Design the arm that holds a laser scanner out in the nose of a delivery robot. The scanner measures over tens of metres, so the arm must not nod when the robot crosses a bump.

- It starts at an upright steel plate, 3 mm thick (x = 0), and is permanently joined to it. The nose cover's top passes 54 mm above the arm's underside, and from x = 169.5 mm it falls 15°.
- The scanner's axis is at x = 239.5 mm, on the centreline. It weighs 0.83 kg; allow 5 g.
- It stands in a plastic cradle with a flat foot, 146 mm across, and 168 mm wide over its ears. The cradle weighs about 0.35 kg.
- One 1/4-20 UNC screw comes up through arm and cradle on the axis. Two 8 mm pegs under the cradle, 30 mm before and behind the axis, keep it from turning.
- The nose cover leaves the arm room to x = 290 mm. On the centreline the cover's inside is at x = 314.5 mm, so the cradle's round foot may overhang the arm's tip.
- 40 a year, outdoors.

Stiffness decides this part, not strength. A flat 3 mm strip 190 mm wide would tilt by 11.6 N x 5 x 239.5² / (2 x 210,000 x 428) = 0.019 rad, or 1.1°, from scanner and cradle alone under a 5 g shock.

So I fold it into an open channel, 190 mm wide, with its edges turned up. They are 48 mm high at the plate, where the bending is greatest, and taper to 16 mm at the tip. Even under the scanner the section is nearly 30 times as stiff as the flat strip. Between the edges 184 mm remain, and the cradle's ears need 168.

The piece is laser cut and folded from 3 mm S235, which welds to the steel plate over the full height of the edges. Once welded, both are powder coated against rust. It is 280 mm long, enough for the outer peg. The screw hole is 7 mm, and the peg holes are 8.5 mm, so that the cradle drops in easily.

The part in CadQuery (millimetres):

```python
"""Lidar bracket. Welded to the upright plate at x = 0; its flanges rise toward it as gussets."""

import cadquery as cq

COVER_T = 2
SLOT_X = 502  # where the nose cover begins; this and LIDAR_X are measured from the robot's drive axle
LIDAR_X = 738
CRADLE_PEGS = [(-30, 0), (30, 0)]
PEG_D = 8
RIVET_NUT = {6: (9, 13, 1.5, 14, 6.5), 10: (13, 19, 2, 20, 10)}
NUT_HEAD = RIVET_NUT[6][2]
BULKHEAD_X = SLOT_X - COVER_T - NUT_HEAD
BRACKET_T, BRACKET_W, BRACKET_H, BRACKET_TIP, BRACKET_L = 3, 190, 48, 16, 280

x = LIDAR_X - BULKHEAD_X

# The bends have one thickness as inside radius.
inside = (
    cq.Workplane("XY")
    .box(BRACKET_L, BRACKET_W - 2 * BRACKET_T, BRACKET_H, centered=(False, True, False))
    .edges("|X and <Z")
    .fillet(BRACKET_T)
    .translate((0, 0, BRACKET_T))
)

bracket = (
    cq.Workplane("XZ")
    .polyline([(0, 0), (BRACKET_L, 0), (BRACKET_L, BRACKET_TIP), (0, BRACKET_H)])
    .close()
    .extrude(BRACKET_W / 2, both=True)
    .edges("|X")
    .fillet(2 * BRACKET_T)
    .cut(inside)
    .copyWorkplane(cq.Workplane("XY"))
    .pushPoints([(x, 0)])
    .circle(7 / 2)
    .cutBlind(BRACKET_T)
    .pushPoints([(x + a, b) for a, b in CRADLE_PEGS])
    .circle((PEG_D + 0.5) / 2)
    .cutBlind(BRACKET_T)
)

result = bracket
```
